- 200 a year, for a table clamp used indoors and tightened by hand.
- The part is the clamp's lower arm: it carries the clamp screw under the table and passes its force to an upright leg.
- Datum: x = 0, y = 0 on the axis of a post that stands on this part's top face (z = 0); x points under the table.
- Leg: stands on the same face, x from -22 to 20, 80 mm wide. It has 6.6 mm through holes at x = -12 and 11, y = ±29, for M6 socket screws that enter from below.
- Clamp screw: M12, upright, at x = 50, y = 0. It pushes this part down with 4.9 kN.
- The screw's head must come within 22 mm of the top face when the table is thin.
- Knees may touch it from below.

The screw bends the jaw down about the leg. At the front pair of screws, x = 11, the moment is 4.9 kN × 39 mm = 191 Nm. With 19 mm of thickness, and the width of both counterbores taken off, the section still has 58 mm, and the stress is 55 MPa. That is low for 6061-T6.

The thickness is also there for the thread. M12 in aluminium gets 19 mm of length, so 4.9 kN shears it at only about 10 MPa. It stays inside the 22 mm that the screw's head allows.

Bending fades toward the screw, so the plan tapers from 80 mm at the leg to a 36 mm nose, 18 mm beyond the screw. The M6 heads sink 6.5 mm into the underside, out of the way of knees, and the corners are rounded in plan. That alone would leave the underside's rim a square edge, and a knee from below meets it; so the rim has a 2 mm round all the way along. Two milling set-ups make it from a sawn block; it is then anodised.

The part in CadQuery (millimetres):

```python
"""Clamp jaw. Here z = 0 is its underside; the top face, the brief's z = 0, lies at z = 19."""

import cadquery as cq

CLEAR = {2: 2.4, 3: 3.4, 4: 4.5, 5: 5.5, 6: 6.6, 8: 8.5}
COUNTERBORE = {3: 6.0, 5: 9.0, 6: 11.0}
foot_back = -22
table_edge = 20
leg_width = 80
leg_corner = 8
foot_corner = 14
jaw_thickness = 19
jaw_nose = 18
leg_bolts = [(x, y) for x in (-12, 11) for y in (-29, 29)]
bolt_sink = 6.5
clamp_x = 50

jaw = (
    cq.Workplane("XY")
    .polyline([
        (foot_back, -leg_width / 2),
        (table_edge, -leg_width / 2),
        (clamp_x + jaw_nose, -jaw_nose),
        (clamp_x + jaw_nose, jaw_nose),
        (table_edge, leg_width / 2),
        (foot_back, leg_width / 2),
    ])
    .close()
    .extrude(jaw_thickness)
    .edges("|Z and <X").fillet(leg_corner)
    .edges("|Z and >X").fillet(foot_corner)
    .faces("<Z").edges().fillet(2)  # knees may touch the underside's rim
)

jaw = (
    jaw.faces("<Z").workplane(origin=(0, 0, 0))
    .pushPoints(leg_bolts)
    .cboreHole(CLEAR[6], COUNTERBORE[6], bolt_sink)
)

jaw = (
    jaw.faces(">Z").workplane(origin=(0, 0, 0))
    .pushPoints([(clamp_x, 0)])
    .hole(12)
)

result = jaw
```
